- Turns a robot's compartment door through 90 degrees and hangs the door's upper arm from its bearings.
- Heights are from the arm's upper face, along the shaft's axis.
- Arm: 3 mm steel with a 10.2 mm centre hole and three 3.4 mm holes on a 20 mm circle, for M3 × 6 screws from below.
- Belt pulley: 10 mm bore, from 5.7 to 25.9 high, with an M5 set screw at 9.4.
- Bearings: two with 8 mm bore and a spacer between them, 19 mm in all, starting at 40. Their inner rings are clamped from above by a washer and an M4 × 8 screw.
- Torque: 2 N m at most. Belt pull and the arm's weight together bend the shaft with up to 2.5 N m at the bearings.
- Indoors, dry; 2,000 a year.

Pulley and bearings must run true to each other, so both seats are turned in one chucking. The material is free-cutting steel, blackened.

From below, a 2.5 mm pilot centres the shaft in the arm. Then comes a flange, 29 mm across and 3 mm thick, with three tapped M3 holes; it leaves 3 mm of metal outside them. The pulley's seat measures 9.97 mm. A flat 8 mm long takes the set screw, so the screw can't slip round and its burr can't jam the pulley.

At a height of 40 the shaft steps down to 7.99 mm, and the bearings sit on that shoulder. The journal ends 0.5 mm below the top of the stack, so the washer clamps the rings and not the shaft. The M4 hole is 10 mm deep.

The 8 mm section is the weakest. Bending of 2.5 N m over 50 mm³ gives 50 MPa, which is low for this steel.

The model, in build123d:

```python
"""Door shaft."""

import math
from build123d import *

PLATE = 3
CHASSIS_T = 6
PILLAR_L = 96
SHORT_PILLAR_L = 66
POST_L = 213
CHASSIS_Z = 70
FLOOR = CHASSIS_Z + CHASSIS_T
DECK_Z = FLOOR + PILLAR_L
UPPER_Z = DECK_Z + PLATE + SHORT_PILLAR_L
MID_Z = UPPER_Z + PLATE + POST_L
SHELF_Z = MID_Z + PLATE + PILLAR_L
TOP_Z = SHELF_Z + PLATE + POST_L
LEAD_IN = 0.5
PLAY = 0.03
LOWER_ARM_Z = 541
UPPER_ARM_Z = 732
BEARING_BORE = 8
BEARING_W = 7
JOURNAL_D = BEARING_BORE - 0.01
SHAFT_D, SHAFT_FLAT, SHAFT_FLANGE, SHAFT_FLANGE_T, SHAFT_PCD = 10, 9.5, 29, 3, 20
SHAFT_SHOULDER = TOP_Z - UPPER_ARM_Z
JOURNAL_Z = LOWER_ARM_Z - MID_Z
JOURNAL_TAP = 10
SHAFT_PILOT = 2.5
SPACER_L = PILLAR_L - JOURNAL_Z - BEARING_W
SHAFT_STACK = 2 * BEARING_W + SPACER_L
SHAFT_L, FLAT_Z, FLAT_L = SHAFT_SHOULDER + SHAFT_STACK - 0.5, 9.5, 8


def polar(r, *azimuths):
    return [(r * math.sin(math.radians(a)), -r * math.cos(math.radians(a))) for a in azimuths]


SHAFT_SCREWS = polar(SHAFT_PCD / 2, 0, 120, 240)
UP = (Align.CENTER, Align.CENTER, Align.MIN)
FAR = 300


def bores(d, points, plane=Plane.XY, reach=FAR):
    """Round holes through the open part, square to a plane."""
    with BuildSketch(plane) as rounds:
        with Locations(*points):
            Circle(d / 2)
    extrude(rounds.sketch, amount=reach, both=True, mode=Mode.SUBTRACT)


with BuildPart() as shaft:
    with Locations((0, 0, -SHAFT_PILOT)):
        Cylinder((SHAFT_D - PLAY) / 2, SHAFT_SHOULDER + SHAFT_PILOT, align=UP)
    Cylinder(JOURNAL_D / 2, SHAFT_L, align=UP)
    chamfer([shaft.edges().sort_by(Axis.Z)[k] for k in (0, -1)], LEAD_IN)
    Cylinder(SHAFT_FLANGE / 2, SHAFT_FLANGE_T, align=UP)
    with Locations((0, SHAFT_FLAT, FLAT_Z)):  # flat for the pulley's set screw
        Box(SHAFT_D, SHAFT_D, FLAT_L, mode=Mode.SUBTRACT)
    with Locations((0, 0, SHAFT_L)):
        Cylinder(2, 2 * JOURNAL_TAP, mode=Mode.SUBTRACT)
    bores(3, SHAFT_SCREWS)

result = shaft.part
```
